A surveying instrument of 5.7 kg is carried by one hand on a bar across its top. This part is what the hand holds.

- It lies between two end pieces whose flanges, 22 mm across, face each other 83.5 mm apart.
- Each end piece has a spigot of 18.8 mm, 8 mm long, that locates it.
- A 5 mm tie rod runs along the axis from one end piece to the other and clamps everything lengthwise.
- The collar beside one end is 25.6 mm across, and the grip should not stand out over it.
- Load: 170 N upward when the instrument is snatched up, anywhere along the length.
- Wet gloves, sun, frost and knocks.
- 3,000 a year.

The section is the same from end to end, so the grip is a length of extruded aluminium 6063-T6, sawn to 83.5 mm and painted. The saw cuts are the faces that the flanges clamp. Left bare, their rims would be sharp and stand up to 0.8 mm out over the flanges, where they can cut a hand. So before painting, both ends are chamfered at 45 degrees down to 22.1 mm across, which leaves the 22 mm flanges their seat, and the bore is deburred. The chamfer is 0.3 mm deep in the middle of the grooves and 0.45 to 0.75 mm on the ridges. One turned only 0.3 mm in from the full 23.6 mm would end at 23 mm, and leave the grooves' edges sharp.

It is 23.6 mm across, a comfortable size for a gloved hand and within the collar beside it. Eight shallow grooves, 0.35 mm deep, run along it and keep wet gloves from turning on it. The die forms them at no extra step.

The 19 mm bore takes the spigots with 0.1 mm all round and leaves room for the tie rod. An extruded bore of this size varies by about 0.2 mm either way, which could use up that gap, so it is ordered at 19 to 19.4 mm and plugged while the grip is painted. Between the chamfers the wall is at least 1.85 mm as drawn, and 1.65 mm with the widest bore; at the end faces it is 1.55 and 1.35 mm. With 170 N in the middle of the span the bending moment is 170 × 83.5/4 = 3.5 N·m, which gives 6 to 7 MPa in a section taken at the grooves. The wall is thus set by knocks and by the clamped end faces rather than by lifting.

The part in CadQuery (millimetres):

```python
"""Grip."""

import math
import cadquery as cq


def polar(radius, degrees):
    return radius * math.cos(math.radians(degrees)), radius * math.sin(math.radians(degrees))


GRIP_D = 23.6
GRIP_BORE = 19
GRIP_FROM = -30
GRIP_TO = 53.5
GRIP_FACE_D = 22.1  # the ends are chamfered down to this, just outside the 22 mm flanges; the bore is deburred
GRIP_SECTION = [polar(GRIP_D / 2 - (0.35 if k % 4 in (1, 2) else 0), 45 * (k // 4) + (0, 2, 17, 19)[k % 4]) for k in range(32)]

r, length = GRIP_FACE_D / 2, GRIP_TO - GRIP_FROM
chamfered = [(0, -1), (r - 1, -1), (r + 1, 1), (r + 1, length - 1), (r - 1, length + 1), (0, length + 1)]  # (radius, z)
envelope = cq.Workplane("XZ").polyline(chamfered).close().revolve(360, (0, 0, 0), (0, 1, 0))

grip = (
    cq.Workplane("XY")
    .polyline(GRIP_SECTION)
    .close()
    .moveTo(0, 0)
    .circle(GRIP_BORE / 2)
    .extrude(length)
    .intersect(envelope)
)

result = grip
```
